This is the middle shell of an 80 mm servo motor; it holds the wound steel core and sheds its heat. Datum: front face and motor axis, y up, x right seen from the rear.

- Front: takes a spigot 71.95 across, 5 long, whose O-ring stands 72.7 across when free.
- Core: 73.09 across, 48 long, front end at 6. It must stay tight at 100 °C against 7.16 N m.
- Rear face at 62: takes a pilot 72.95 across, 3 long.
- Four M4 tie screws pass at (-20, 35) and each quarter turn from it.
- Two M4 earth screws enter 8.5 from the rear at (-35, 20) and (35, -20).
- M6 screw heads, 10 across, pass along the corners on a 90 circle.
- Two M2 plug screws enter the top at x = ±10, 58.5 back.
- A 2.5 dowel enters 12 from the rear, at radius 37 and 255°.
- Outline within 80 square; water-tight; 30,000 a year.

Everything that passes through runs lengthwise, so an extruded 6063-T6 profile gives outline and screw passages in one step, without draft. It is sawn to 62, bored and painted outside.

The flats are 50 wide, rounded edges included. Between them, flutes of R7 pass the 10 mm heads and come within 38.25 of the axis. The bore of 73 leaves 1.75 of wall there and 3.5 at the middle of the flats.

The bore is 0.09 smaller than the core. At 100 °C aluminium outgrows steel by about 0.065 on this diameter, so some grip is left. In front the bore steps down to 72, and the core stops on that shoulder at 6. A 20° mouth opens to 73.1, wider than the free O-ring.

The tie screws get 4.5 holes. The earth screws' passages are 3, which leaves metal for M4 threads. The M2 holes are blind, as a through hole would let water in. The dowel's groove is open to the bore, so that it also guides the core.

The part in build123d (millimetres):

```python
"""Frame."""

import functools
from math import cos, radians, sin, tan
from build123d import *

SIZE, FLAT, FLUTE_R, EDGE_R = 80, 50, 7, 1.5
FRONT_L = 15.5
FRAME_L = 62
Z_FRAME = FRONT_L
Z_RING = Z_FRAME + FRAME_L
SEAM, EDGE_BREAK = 0.3, 0.2
CORE_DRAFT = 2
LEAD_IN = 0.4
PITCH = {2: 0.4, 2.5: 0.45, 3: 0.5, 4: 0.7}
TIE_AT = (-20, 35)
TIE_HOLE = 4.5
BOND_PORT = 3
BOND_THREAD = 10.5
BOND_DRILL = 12.5
FRONT_SPIGOT_D = 72
MOUTH_L, MOUTH_ANGLE = 1.5, 20  # each bore's mouth is wider than its stretched ring, which goes in greased
Z_STACK = 21.5
STATOR_D = 73
FIRST_TOOTH = 75
DOWEL_D = 2.5
DOWEL_L = 14
DOWEL_PROUD = 2
DOWEL_AT = 37
DOWEL_ANGLE = FIRST_TOOTH + 180
Z_DOWEL = Z_RING + DOWEL_PROUD - DOWEL_L
PLUG_SCREWS, Z_PLUG_SCREW = 20, 74
PLUG_THREAD, PLUG_DRILL = 2.8, 3.5  # M2
ON = (Align.CENTER, Align.CENTER, Align.MIN)


def lean(depth, angle=CORE_DRAFT):
    return depth * tan(radians(angle))


def turn(point, angle):
    """A point (x, y, ...) turned about the axis."""
    c, s = cos(radians(angle)), sin(radians(angle))
    return (point[0] * c - point[1] * s, point[0] * s + point[1] * c, *point[2:])


def around(point, count, start=0):
    return [turn(point, start + k * 360 / count) for k in range(count)]


def figure(points, plane=Plane.XY):
    """A sketch through corners (x, y), or (x, y, radius) where they are rounded."""
    area = sum(a[0] * b[1] - a[1] * b[0] for a, b in zip(points, [*points[1:], points[0]]))
    with BuildSketch(plane) as sketch:
        Polygon(*[p[:2] for p in (points if area > 0 else points[::-1])], align=None)
        for radius in sorted({p[2] for p in points if len(p) == 3}):
            corners = [Vector(p[:2]) for p in points if p[2:] == (radius,)]
            fillet([v for v in sketch.vertices() if any((Vector(v) - c).length < 1e-5 for c in corners)], radius)
    return sketch.sketch


def half_section(points):
    """A section (r, z) to revolve."""
    return figure(points, Plane.XZ)


def body_corners(inset=0):
    """The square section with its four flutes."""
    side, flat = SIZE / 2 - inset, FLAT / 2 - inset
    corner = [(side, flat, EDGE_R - inset), (flat, flat, FLUTE_R + inset), (flat, side, EDGE_R - inset)]
    return [turn(p, 90 * k) for k in range(4) for p in corner]


def seal_mouth(d):
    """(r, z) of the lead-in of a bore that goes over an O-ring, from its joint face at z = 0."""
    return [(d / 2 + lean(MOUTH_L, MOUTH_ANGLE), 0), (d / 2, MOUTH_L)]


@functools.cache
def blind_thread(m, thread, drill):
    """A tapped hole below z = 0, with the tap drill's depth and point."""
    core = (m - PITCH[m]) / 2
    with BuildPart() as hole:
        revolve(half_section([(0, 1), (m / 2, 1), (m / 2, -thread), (core, -thread), (core, -drill), (0, -drill - core * tan(radians(20)))]), Axis.Z)
    return hole.part


def upright(x, y, z):
    """A place on top of the motor: its z points up and its y to the front."""
    return Location(Plane((x, y, z), x_dir=(1, 0, 0), z_dir=(0, 1, 0)))


TIES = around(TIE_AT, 4)
VOIDS = around((-TIE_AT[0], TIE_AT[1]), 4)
BONDS = VOIDS[1::2]
DOWEL = turn((DOWEL_AT, 0), DOWEL_ANGLE)


@functools.cache
def make_frame():
    front, rear, shoulder = FRONT_SPIGOT_D / 2, STATOR_D / 2, Z_STACK - Z_FRAME
    with BuildPart() as frame:
        extrude(figure(body_corners()), FRAME_L)
        chamfer(frame.faces().sort_by(Axis.Z)[-1].edges(), SEAM)
        chamfer(frame.faces().sort_by(Axis.Z)[0].edges(), EDGE_BREAK)
        for places, d in ((TIES + VOIDS[::2], TIE_HOLE), (BONDS, BOND_PORT)):
            with Locations(*places):
                Cylinder(d / 2, FRAME_L, align=ON, mode=Mode.SUBTRACT)
        with Locations(*[(x, y, FRAME_L) for x, y in BONDS]):
            add(blind_thread(4, BOND_THREAD, BOND_DRILL), mode=Mode.SUBTRACT)
        revolve(half_section([(0, 0), *seal_mouth(FRONT_SPIGOT_D), (front, shoulder), (rear, shoulder), (rear, FRAME_L - LEAD_IN),
                              (rear + LEAD_IN, FRAME_L), (0, FRAME_L)]), Axis.Z, mode=Mode.SUBTRACT)
        with Locations(*[upright(side * PLUG_SCREWS / 2, SIZE / 2, Z_PLUG_SCREW - Z_FRAME) for side in (-1, 1)]):
            add(blind_thread(2, PLUG_THREAD, PLUG_DRILL), mode=Mode.SUBTRACT)
        with Locations((*DOWEL, Z_DOWEL - Z_FRAME)):
            Cylinder(DOWEL_D / 2, FRAME_L, align=ON, mode=Mode.SUBTRACT)
    return frame.part


result = make_frame()
```
